Three thrust bearings sit in a row in the end of a compressor housing and position its main rotor to hundredths of a millimetre. Their outer rings must not creep or shift endways. This part holds them down.

From the housing's joint face inward: the last bearing's outer ring, 90 mm in diameter, lies 4 mm deep, give or take the tolerances of the stack. The bore round it is 90.5 mm. A domed cover is screwed onto the joint face; its flat rim overlaps the bore down to 80 mm, except over about a third of the circle, towards the second rotor, where the cover is hollow. Inside turns a lock nut of 58 mm.

When the cover is tight, the outer rings should be nipped by 0.03 mm. Working thrust goes the other way, into the housing. Only the light reverse thrust at start and stop comes through here. Hot oil, 85 °C. One per machine, 200 a year.

No fixed thickness can give a nip of 0.03 mm, because the widths of several bearings and the depth of the bore add up to more scatter than that. So the part is a plain ring that is easy to grind. It is turned from C45 hollow bar, a little over its nominal 4 mm. At assembly the fitter measures the depth and grinds one face until the ring stands 0.03 mm proud of the joint.

The outside is 90 mm, like the bearing, which leaves 0.5 mm of play in the bore. The ring therefore drops in and does not load the bearings sideways. The inside is 80 mm: it presses on the outer ring only, matches the cover's rim and clears the turning nut by 11 mm all round. Where the cover is hollow nothing presses on the ring, but the rim holds it round more than half its circle, so it cannot tip.

Spring washers would need no grinding, but they would let the rotor move under reverse thrust.

CAD program (CadQuery, mm):

```python
"""Male clamp ring. It lies on the bearing's outer ring at z = 0; the housing's joint face is at z = 4."""

import cadquery as cq

# Ring sizes; the width is nominal, and the ring is turned thicker for grinding
bore = 80
outside = 90
width = 4


def make_ring(outside, inside, length):
    """A plain flat ring, standing on z = 0."""
    return cq.Workplane("XY").circle(outside / 2).circle(inside / 2).extrude(length)


result = make_ring(outside, bore, width)
```
